The upper shell of a toy scorpion's fixed left claw is wanted, 100,000 a year: a palm with two fingers that children will grab. Datum: the axis of a round ornament on the palm, and the seam with the claw's base below; y points back from the fingers, in mm. The base offers screw columns at (-8, 13), 7.2 high, and (16.6, -14), 2.2 high, whose 2.3 tapping screws reach 4.6 further. Its two 2.4 pegs, 2 high, stand at (-12.8, -27) and (-5, -27). Twin ribs, 6.8 wide and 7.2 high, enter from an elbow at (-27.4, 15) toward the first screw. The end of the arm stands beside the palm, from (-20.5, 10) past (-21.3, 20.2) to (-19, 23.2), and from 3.2 to 15.2 above the seam. The ornament is 19 across, seats 15.6 above the seam and has a 3 mm stem 5.4 long. A leg swings past 28 behind the axis, and 15 above the seam over the rear inner corner. Lifting by a fingertip, 46 ahead of the axis, takes 10 N.

Lifted by a fingertip, the shell levers about its rear screw: 10 N x 59 / 27 gives about 22 N on the front one. That is little for a 2.3 mm screw in ABS, so two screws are enough, one in the palm and one in the root of the outer finger.

The shell is moulded in ABS with 1.6 mm walls and is open at the seam, so everything inside leaves with one core. Where the hollow of the heel, the hump behind the ornament, meets the collar, its side leans 3 degrees, so that the hollow narrows upward; with the opposite lean it would catch the core by up to 0.07 mm. The heel's hollow starts 10.6 above the seam, inside the palm's. If it started 1 mm higher, it would lie up to 0.14 mm outside the palm's along the heel's rear, and the lip below it would catch the core too. The fingers are hollow too, but solid over their last 5 to 8 mm, where a core would be too thin. The base's pegs enter the hollow inner finger and limit how far it can be pushed sideways.

A collar on the palm holds the ornament in a recess 19.2 mm across and 0.8 deep, over a 3.08 mm hole for its stem. The window for the twin ribs is open at the seam, and its sides lean 3 degrees for the mould's shut-off.

CAD program (CadQuery, mm):

```python
"""Left claw. The ornament's axis is at x = y = 0, and the seam lies at z = 12.8. CLAW_AT, CLAW_TURN and ELBOW are in the whole toy's coordinates."""

import math
import cadquery as cq

WALL = 1.6
DRAFT, PIN_DRAFT = 1, 0.6  # degrees: on walls, and on ribs, bosses and bores
SHUT_DRAFT = 3  # degrees, where the mould's halves shut on each other
PLAY = 0.2  # between moulded pieces
PILOT_D = 1.84
BOSS_D = 4.6
CLAW_AT, CLAW_TURN = (72.6, -63.3), -44
CLAW_SEAM = 12.8
PALM_EDGE = 23
PALM_TOP = 27.6
COLLAR_TOP = 29.2
PALM = [(-16, 25.4), (-6, 23.6), (6, 17), (12, 7), (12.6, -5), (6, -12.6), (-6, -12.6), (-15, -6), (-20, 8), (-21, 20)]
HEEL, HEEL_TOP = [(-15, 22.6), (-6.4, 21), (3.4, 15.4), (2, 9), (-14, 8)], 31.2
OUTER_FINGER = [(16, 1, 24.6, 11.4, 24), (8, 3, 24.6, 17, 22.4), (-2, 6, 24.4, 22, 20.2), (-15, 8.5, 22.8, 26, 18.6), (-27, 10, 20.2, 26.2, 17), (-38, 11.5, 17.6, 22.6, 15.8), (-46.2, 14.2, 15.2, 17.2, 14.8)]
INNER_FINGER = [(-3, -14, 24.6, -3, 25.6), (-14, -17.5, 25, -2, 27.4), (-24, -18, 22.5, -2, 26), (-33, -15.5, 19.4, -1.5, 21.6), (-41, -10.5, 17.4, -2, 18.4), (-46, -6.6, 16, -2.8, 16.4)]
CLAW_TEETH = [(9.4, -22, 19), (10, -30, 17.6), (-1.6, -27, 20), (-1.8, -37, 17.4)]  # x, y, top
CLAW_SHELVES, SHELF_TOP = [[(-3, -21), (-0.2, -23), (0.2, -37), (-3.4, -42.6)], [(10.4, -19), (7.8, -22), (8.2, -31), (13, -38)]], 15.6  # the teeth stand on these
FINGER_PLATE, FINGER_PLATE_H = [(-4, -9), (-4, -30), (-6, -31.4), (-6.4, -15), (-9.6, -13.4), (-9.6, -10.4)], 0.5  # on the inner finger
FINGER_SEAM_Y = 12.4  # where the outer finger leaves the palm
CLAW_SCREWS, CLAW_COLUMNS = [(-8, 13), (16.6, -14)], (20, 15)
DOME_D = 19
DOME_SINK = 0.8
COLLAR_D = 22
STEM_D = 3
ELBOW, ELBOW_SEAT = (63.3, -33.5), 20
KEY_HALF = 3.4


def slope(degrees):
    return math.tan(math.radians(degrees))


def between(a, b, share):
    return tuple(p + (q - p) * share for p, q in zip(a, b))


def along(rows, at):
    """The row at that value of the first column."""
    a, b = next(((a, b) for a, b in zip(rows, rows[1:]) if (a[0] - at) * (b[0] - at) <= 0))
    return between(a, b, (at - a[0]) / (b[0] - a[0]))


def oblong(x0, x1, y0, y1):
    return [(x0, y0), (x1, y0), (x1, y1), (x0, y1)]


def level(outline, z):
    return [(x, y, z) for x, y in outline]


def grown(outline, by):
    """A polygon with each side moved outward."""
    points = [cq.Vector(x, y, 0) for x, y in outline]
    sides = list(zip(points, points[1:] + points[:1]))
    sense = math.copysign(1, sum(a.cross(b).z for a, b in sides))
    normals = [(b - a).normalized().cross(cq.Vector(0, 0, sense)) for a, b in sides]
    moved = [p + (m + n) * (by / (1 + m.dot(n))) for p, m, n in zip(points, normals[-1:] + normals, normals)]
    return [(p.x, p.y) for p in moved]


def faceted(*rings):
    """A ruled loft through polygons, with flat facets wherever four corners lie in a plane."""
    rings = [[cq.Vector(p) for p in ring] for ring in rings]
    faces = [cq.Face.makeFromWires(cq.Wire.makePolygon(ring, close=True)) for ring in (rings[0], rings[-1])]
    for low, high in zip(rings, rings[1:]):
        for a, b, c, d in zip(low, low[1:] + low[:1], high[1:] + high[:1], high):
            flat = abs((c - a).cross(d - b).normalized().dot(b - a)) < 1e-8
            if flat:
                faces.append(cq.Face.makeFromWires(cq.Wire.makePolygon([a, b, c, d], close=True)))
            else:
                faces.append(cq.Face.makeRuledSurface(cq.Edge.makeLine(a, b), cq.Edge.makeLine(d, c)))
    return cq.Solid.makeSolid(cq.Shell.makeShell(faces)).fix()


def prism(outline, z0, z1, draft=DRAFT):
    """A drafted extrusion: the outline lies at z0, and narrows toward z1."""
    return faceted(level(outline, z0), level(grown(outline, -abs(z1 - z0) * slope(draft)), z1))


def turned(profile, at=(0, 0)):
    """A profile of (radius, z) revolved about an upright axis."""
    return cq.Workplane("XZ").polyline(profile).close().revolve(360, (0, 0, 0), (0, 1, 0)).translate((*at, 0)).val()


def post(d, z0, z1, at=(0, 0), draft=PIN_DRAFT):
    """A drafted boss or core pin: d across at z0, and narrower toward z1."""
    return turned([(0, z0), (d / 2, z0), (d / 2 - abs(z1 - z0) * slope(draft), z1), (0, z1)], at)


def bore(d, z0, z1, at=(0, 0), lead=0.3, draft=0.0):
    """A hole or seat, with a lead-in at its mouth z0."""
    way = math.copysign(1, z1 - z0)
    mouth = [(d / 2 + lead, z0), (d / 2, z0 + way * lead)] if lead else [(d / 2, z0)]
    return turned([(0, z0), *mouth, (d / 2 - abs(z1 - z0) * slope(draft), z1), (0, z1)], at)


def groove(a, b, out, wide=1.2, deep=0.45):
    """The tool for a panel line from a to b."""
    side = (b - a).cross(out).normalized()
    up, run = side.cross(b - a).normalized(), (b - a).normalized() * (wide / 2)
    return faceted(*[[p + side * wide + up * deep + end, p - up * deep - end, p - side * wide + up * deep + end] for p, end in ((a, run * -1), (b, run))])


def boss(at, mouth, root, d=BOSS_D):
    """A screw boss, d across at its mouth."""
    return post(d, mouth, root, at, -PIN_DRAFT)


def pilot(at, mouth, end):
    return bore(PILOT_D, mouth, end, at, draft=PIN_DRAFT)


CLAW_PLACE = cq.Location((*CLAW_AT, 0), (0, 0, 1), CLAW_TURN)


def finger(rows, inset=0.0):
    wires = []
    for k, (y, x0, z0, x1, z1) in enumerate(rows):
        x0, x1, z0, z1, low = x0 + inset, x1 - inset, z0 - inset, z1 - inset, CLAW_SEAM - bool(inset)
        edge, lean = min(0.22 * (x1 - x0), 1.6), {0: -0.04, len(rows) - 1: 0.04}.get(k, 0)
        lean0, lean1, rise = 0.06 * (z0 - low), 0.06 * (z1 - low), 0.45 * edge
        section = [(x0, low), (x0 + lean0, z0 - rise), (x0 + lean0 + edge, z0 + rise / 2), (x1 - lean1 - edge, z1 + rise), (x1 - lean1, z1 - rise / 2), (x1, low)]
        wires.append(cq.Wire.makePolygon([cq.Vector(x, y - inset * 1.4 * (k == 0) + lean * (z - low), z) for x, z in section], close=True))
    return cq.Solid.makeLoft(wires)


def palm(inset=0.0):
    return faceted(level(grown(PALM, -inset), CLAW_SEAM - bool(inset)), level(grown(PALM, -inset - 0.5), PALM_EDGE - inset / 2), level(grown(PALM, -inset * 0.6 - 3.4), PALM_TOP - inset))


def heel(inset=0.0):
    """Its hollow starts 1 mm lower, within the palm's, so that no lip catches the core."""
    return faceted(level(grown(HEEL, 0.8 - inset + 0.385 * bool(inset)), PALM_EDGE + 1.4 - bool(inset)), level(grown(HEEL, -2 - inset / 2), HEEL_TOP - inset))


def finger_seam():
    """A V down the outer finger's side, which leans in with it."""
    _, _, _, x, top = along(OUTER_FINGER, FINGER_SEAM_Y)
    return faceted(*[level([(x - deep, FINGER_SEAM_Y - 0.4), (x - deep + 3, FINGER_SEAM_Y - 2.4), (x - deep + 0.6, FINGER_SEAM_Y + 3)], z) for z, deep in ((CLAW_SEAM - 1, 0.3), (top + 2, 1.2))])


def group(shapes):
    return cq.Workplane().newObject(shapes)


def claw_skin():
    collar = turned([(0, PALM_EDGE), (COLLAR_D / 2 + 0.8, PALM_EDGE), (COLLAR_D / 2 + 0.5, PALM_TOP + 0.2), (COLLAR_D / 2 - 0.5, COLLAR_TOP), (0, COLLAR_TOP)])
    skin = (
        cq.Workplane(obj=palm())
        .union(group([finger(OUTER_FINGER), finger(INNER_FINGER)]))
        .union(group([heel(), collar]))
    )
    for x, y, top in CLAW_TEETH:
        skin = skin.union(prism([(x - 3.2, y - 1.3), (x, y - 2.8), (x + 3.2, y - 1.3), (x + 3.2, y + 1.3), (x, y + 2.8), (x - 3.2, y + 1.3)], CLAW_SEAM, top, 4))
    plate = finger(INNER_FINGER).moved(cq.Location((0, 0, FINGER_PLATE_H))).intersect(prism(FINGER_PLATE, 20, COLLAR_TOP, 2))
    return (
        skin.union(group([prism(shelf, CLAW_SEAM, SHELF_TOP, 4) for shelf in CLAW_SHELVES]))
        .union(group([plate]))
        .cut(finger_seam())
    )


def on_finger(skin, rows, y, share):
    """A point on top of a finger, and the normal there."""
    _, x0, _, x1, _ = along(rows, y)
    x = x0 + (x1 - x0) * share
    inside = cq.Edge.makeLine(cq.Vector(x, y, 50), cq.Vector(x, y, CLAW_SEAM - 1)).intersect(skin)
    point = max((v.Center() for v in inside.Vertices()), key=lambda p: p.z)
    face = skin.facesIntersectedByLine((x, y, 50), (0, 0, -1))[0]
    return point, face.normalAt(point)


def claw_rooms():
    """They all narrow upward, and so does the heel's beside the collar, which widens: one core leaves them."""
    return [palm(WALL), heel(WALL).cut(post(COLLAR_D, PALM_EDGE, HEEL_TOP, draft=-3)), finger(OUTER_FINGER[:-1], WALL), finger(INNER_FINGER[:-1], WALL)]


def make_claw_left():
    first, *others = claw_rooms()
    bosses = [boss(at, seat, HEEL_TOP) for at, seat in zip(CLAW_SCREWS, CLAW_COLUMNS)] + [boss((0, 0), PALM_EDGE - 1, 28, 5.4)]
    room = cq.Workplane(obj=first).union(group(others)).cut(group(bosses))

    claw = claw_skin()
    skin = claw.val()
    grooves = [groove(on_finger(skin, INNER_FINGER, y, 0.24)[0], *on_finger(skin, INNER_FINGER, y - 3, 0.6)) for y in (-17, -22, -27)]
    pilots = [pilot(at, seat, top) for at, seat, top in zip(CLAW_SCREWS, CLAW_COLUMNS, (PALM_TOP - WALL, 20.1))]
    seats = [bore(DOME_D + PLAY, COLLAR_TOP, COLLAR_TOP - DOME_SINK, lead=0), bore(STEM_D + 0.08, COLLAR_TOP - DOME_SINK, PALM_EDGE - 1)]
    return claw.cut(group(grooves)).cut(room).cut(wrist_notch()).cut(group(pilots)).cut(group(seats))


def elbow_in_claw():
    return (CLAW_PLACE.inverse * cq.Location((*ELBOW, 0))).toTuple()[0][:2]


def wrist():
    """In the claw's frame: from the elbow, with x toward the nearer screw."""
    return cq.Location((*elbow_in_claw(), 0), (0, 0, 1), bearing_to(elbow_in_claw(), CLAW_SCREWS[0]))


def key_notch(x0, x1, foot, top):
    """The window for twin ribs. It fits them at their top, and its edges lean for the mould's shut-off."""
    return prism(oblong(x0, x1, -KEY_HALF, KEY_HALF), top + 0.1, foot - 1, -SHUT_DRAFT)


def wrist_notch():
    return key_notch(4, 10.4, CLAW_SEAM, ELBOW_SEAT).moved(wrist())


def bearing_to(a, b):
    return math.degrees(math.atan2(b[1] - a[1], b[0] - a[0]))


result = make_claw_left()
```
